In a robot's forearm drive, a fixed plastic tube runs down the middle of a turning hollow shaft. It keeps a moving torch cable away from motor leads that lie around it. This part holds the tube's rear end.

Datum: the rear face of a fixed gear cover, on the shaft's axis.

- The tube is 30 mm outside and 26 inside. Its end lies 8 mm behind the face. The 22 mm torch cable slides through it.
- The turning shaft has a 50 mm bore and a 60 mm outside diameter, and stands 2 mm out of the face. It must not be touched.
- An 80 mm shaft seal lies flush in the face and must stay free.
- M3 threads in the face on an 88 mm circle, at 10° below level on either side and at the bottom.
- Four leads of up to 8 mm enter the shaft on a 20 mm radius, from 51° to 129° (90° is up). Their plugs must pass too. The shaft turns 155° either way, which twists the leads and draws them up to 7 mm in and out.
- 400 a year.

The leads are the awkward neighbour, since they need a way in with their plugs already fitted. I make the part a round flange with a central socket and leave out the whole sector from 27° to 153°, socket wall included. The remaining 234° still holds the tube, and the three screws all lie in solid material.

The flange is 95 mm across and 10 thick at the rim. Inside 81 mm it is hollowed 5 mm deep, which frees the seal and leaves 3 mm to the end of the turning shaft. The socket is 36 mm outside, 7 mm clear of the shaft's bore. It takes 12 mm of tube, with 0.25 mm of gap for epoxy. Behind the tube a 2 mm lip with the same 26 mm bore stops it without a step for the cable.

Printed in PA12, the open sector costs nothing extra, no mould is needed, and nylon is kind to the leads. But they rub along the sector's sides as the shaft turns, and square edges would wear into their sheaths. So a round bar runs along each side, 6 mm thick on the 5 mm floor of the flange and 3 mm on the socket's 2.75 mm wall. The bars bury every edge that the leads reach, and give them radii of 3 and 1.5 mm to rub on. They stay 1.1 mm clear of an 8 mm lead in its place at 51° or 129°, 2.5 mm from the end of the turning shaft and 6.5 mm from its bore.

The part in CadQuery (millimetres):

```python
"""Guide foot. Holds the guide tube's rear end on the gear cover.
Origin: on the shaft's axis, 10 mm inside the cover's rear face, which lies at z = -10; z points into the shaft, y up."""

import math
import cadquery as cq

CLEAR = {3: 3.4, 4: 4.5, 5: 5.5, 6: 6.6, 8: 9, 10: 11, 16: 18}
PRINTED = 0.25  # gap round a printed piece, filled with epoxy
GEAR_FACE_X = 10
GUIDE_TUBE_D, GUIDE_TUBE_BORE = 30, 26  # the wrist motors' leads lie in the ring between the roll shaft and the guide tube
GUIDE_FOOT_T, GUIDE_FOOT_PCD, GUIDE_FOOT_ANGLES = 10, 88, (10, 90, 170)  # on the gear cover
GEAR_COVER_T = 20
LEAD_SECTOR = (27, 153)  # a round bar lies along each side


def polar(radius, degrees):
    return radius * math.cos(math.radians(degrees)), radius * math.sin(math.radians(degrees))


GUIDE_R = GUIDE_TUBE_D / 2
GUIDE_FOOT_X = GEAR_FACE_X - GEAR_COVER_T
GUIDE_BACK_X = GUIDE_FOOT_X - GUIDE_FOOT_T
GUIDE_TUBE_X = GUIDE_BACK_X + 2
# half section (r, z), with its chamfers
GUIDE_FOOT = [
    (GUIDE_TUBE_BORE / 2, GUIDE_BACK_X + 1), (GUIDE_TUBE_BORE / 2 + 1, GUIDE_BACK_X),
    (47.5 - 0.5, GUIDE_BACK_X), (47.5, GUIDE_BACK_X + 0.5),
    (47.5, GUIDE_FOOT_X), (40.5, GUIDE_FOOT_X), (40.5, GUIDE_FOOT_X - 5), (GUIDE_R + 3, GUIDE_FOOT_X - 5),
    (GUIDE_R + 3, GUIDE_FOOT_X + 3.5), (GUIDE_R + 2.5, GUIDE_FOOT_X + 4),
    (GUIDE_R + PRINTED + 0.5, GUIDE_FOOT_X + 4), (GUIDE_R + PRINTED, GUIDE_FOOT_X + 3.5),
    (GUIDE_R + PRINTED, GUIDE_TUBE_X), (GUIDE_TUBE_BORE / 2, GUIDE_TUBE_X),
]


def lead_bars():
    """Round bars along the sector's sides, for the leads to rub on. They are thicker than the flange's floor and the socket's wall, and bury their square edges."""
    flange = (
        cq.Workplane("XY", origin=(0, 0, GUIDE_FOOT_X - 7.5))
        .polyline([(GUIDE_R + 1, 0), (GUIDE_R + 1, 2), (GUIDE_R + 2, 3), (45, 3), (46, 2), (46, 0)])
        .close()
        .revolve(360, (0, 0, 0), (1, 0, 0))
    )
    socket = (
        cq.Workplane("XZ")
        .moveTo(0, GUIDE_BACK_X + 3)
        .lineTo(1.5, GUIDE_BACK_X + 3)
        .lineTo(1.5, GUIDE_FOOT_X + 5)
        .tangentArcPoint((0.5, GUIDE_FOOT_X + 6), relative=False)  # its free end is rounded
        .lineTo(0, GUIDE_FOOT_X + 6)
        .close()
        .revolve(360, (0, 0, 0), (0, 1, 0))
    )
    return [
        bar
        for a in LEAD_SECTOR
        for bar in (flange.rotate((0, 0, 0), (0, 0, 1), a), socket.translate((*polar(GUIDE_R + 2, a), 0)))
    ]


# a turned piece, less the sector that the wrist motors' leads and their plugs pass
first, last = LEAD_SECTOR
foot = (
    cq.Workplane("XZ")
    .polyline(GUIDE_FOOT)
    .close()
    .revolve(360 - (last - first), (0, 0, 0), (0, 1, 0))
    .rotate((0, 0, 0), (0, 0, 1), last)
)
for bar in lead_bars():
    foot = foot.union(bar)

holes = (
    cq.Workplane("XY", origin=(0, 0, GUIDE_BACK_X - 1))
    .pushPoints([polar(GUIDE_FOOT_PCD / 2, -a) for a in GUIDE_FOOT_ANGLES])
    .circle(CLEAR[3] / 2)
    .extrude(GUIDE_FOOT_T + 2)
)

result = foot.cut(holes)
```
